This panel closes the back of a 2U power shelf and lets out 14 l/s of warm air. Origin: mid-width (x, right from behind), tray underside (z). 1,500 a year.

- Threads behind it, M3: z 7.5 at x −139.8/11.7/144.5/163.2; z 80 at x −139.8/−63.5/−32/−0.5/11.7/144.5/163.2.
- A mains cover laps over it from x 139.5 rightward, sharing the threads at 163.2. Installers need x 143 to 214, z 14 to 74 open beneath it.
- Output bars, 3 x 12.7 upright, leave at (−52, 51.8) and (−22, 24.2). Each insulator needs a 7.8 x 17.8 window and an M3 thread 15 to its right.
- Sockets: alarm x −206 to −193, z 6 to 37; probe x −206 to −184, z 52 to 72. Their board's edge is at x −207.5, its solder tails reach −211 at z 57 to 66.
- Earth: 10-32 stud outside at (128, 73.5), M4 wire inside at (10, 66).

- **Sheet:** 1.52 mm 5052 aluminium, punched flat with no bends. It is left bright, so the earth joints meet bare metal.
- **Outline:** 429 x 85.5 mm, with the top corners chamfered 3 mm.
- **Air:** 108 slots of 16 x 3.2 mm fill the area between the fittings, about 5,300 mm2. Even if all 14 l/s left here, it would pass at 2.6 m/s. One slot punch makes them all. The bottom row skips two places above screw holes: a slot would leave a web of 1.2 mm at (11.2, 12) and 1.3 mm at (−147.2, 12), less than the sheet's thickness, so punching would distort it.
- **Mains corner:** a hatch from x 143 opens the wiring space. The two screws at x 144.5 are countersunk, because the mains cover lies flat over them.
- **Sockets:** one stepped window frees both sockets and the board's edge, and a small notch beside it clears the solder tails.
- **Threads:** pressed-in nuts for the insulators and a pressed-in earth stud, since the sheet is too thin to tap well.

The part in CadQuery (millimetres):

```python
"""Rear panel."""

import cadquery as cq

HEIGHT = 88
T = 1.52  # sheet thickness
COVER_LIP_H = 14
REAR_TAB_H = 13.5
M3_CLEAR = 3.4
M4_CLEAR = 4.5
SINK_D, SINK_HOLE = 6.3, 4.1  # ISO 15065: the largest ISO 7046 M3 head lies flush, so the mains cover lies flat
CLINCH_HOLE = 4.2
STUD_D = 4.8
BACK_Z = 38
PANEL_X = (-214.5, 214.5)
PANEL_H = 85.5
PANEL_CHAMFER = 3
HATCH_X, LAP_SCREW_X = 143, 144.5  # the panel's opening and its last screws, under the AC cover
PANEL_SCREW_X = [11.7 + 151.5 * i for i in (-1, 0, 1)]
PANEL_SCREW_Z = (7.5, 80)
LIP_SCREW_X = [-32 + 31.5 * i for i in (-1, 0, 1)]
VENT, VENT_PITCH, VENT_TOP = (16, 3.2), (19.8, 7.8), 66.6
VENT_X = -167
ALL_ROWS = range(8)
# the second and tenth columns stop a row short, above screw holes
VENT_ROWS = [ALL_ROWS, range(7)] + [ALL_ROWS] * 4 + [(0, 5, 6, 7), (0,), range(5), range(3, 7)] + [ALL_ROWS] * 5 + [range(1, 8)]
STUD_AT = (128, 73.5)
BOND_AT = (10, 66)
BAR_AT = [(-52, BACK_Z + 13.8), (-22, BACK_Z - 13.8)]  # plus, minus
EAR_SCREW_X = 15
SPIGOT = (7, 17)
WINDOW_X, TAIL_NOTCH = -208.2, ((-211.7, -208), (57, 66))
WINDOW_Z, WINDOW_STEPS = 72.4, ((-192, 5.5), (-189.5, 37), (-183.3, 51.2))  # right edge and bottom of each step
ROOT_R = 0.4

LAP_SEATS = [(LAP_SCREW_X, z) for z in PANEL_SCREW_Z]
LOW_SEATS = [(x, PANEL_SCREW_Z[0]) for x in PANEL_SCREW_X]  # the last one holds the AC cover
HIGH_SEATS = [(x, PANEL_SCREW_Z[1]) for x in LIP_SCREW_X + PANEL_SCREW_X]  # likewise
INSULATOR_SEATS = [(x + EAR_SCREW_X, z) for x, z in BAR_AT]


def span(work, us, vs):
    """A rectangle of a sketch, between two pairs of coordinates."""
    return work.moveTo(sum(us) / 2, sum(vs) / 2).rect(abs(us[1] - us[0]), abs(vs[1] - vs[0]))


def vents(first_x, columns):
    return [(first_x + i * VENT_PITCH[0], VENT_TOP - j * VENT_PITCH[1]) for i, rows in enumerate(columns) for j in rows]


# drawn on the outer face, which the screw heads bear on
panel = (
    span(cq.Workplane("XZ", origin=(0, -T, 0)), PANEL_X, (0, PANEL_H))
    .extrude(-T)
    .edges("|Y")
    .edges(">Z")
    .chamfer(PANEL_CHAMFER)
)
panel = span(panel, (HATCH_X, PANEL_X[1]), (REAR_TAB_H, HEIGHT - COVER_LIP_H)).cutBlind(-T)
panel = (
    panel.pushPoints(vents(VENT_X, VENT_ROWS))
    .slot2D(*VENT)
    .cutBlind(-T)
    .pushPoints(BAR_AT)
    .rect(SPIGOT[0] + 2 * ROOT_R, SPIGOT[1] + 2 * ROOT_R)
    .cutBlind(-T)
)
for right, bottom in WINDOW_STEPS:  # the alarm and probe ports
    panel = span(panel, (WINDOW_X, right), (bottom, WINDOW_Z)).cutBlind(-T)
panel = span(panel, *TAIL_NOTCH).cutBlind(-T)

panel = (
    panel.pushPoints(LOW_SEATS + HIGH_SEATS)
    .hole(M3_CLEAR)
    .pushPoints(LAP_SEATS)
    .cskHole(SINK_HOLE, SINK_D, 90)
    .pushPoints(INSULATOR_SEATS)
    .hole(CLINCH_HOLE)
    .pushPoints([STUD_AT])
    .hole(STUD_D)
    .pushPoints([BOND_AT])
    .hole(M4_CLEAR)
)

result = panel
```
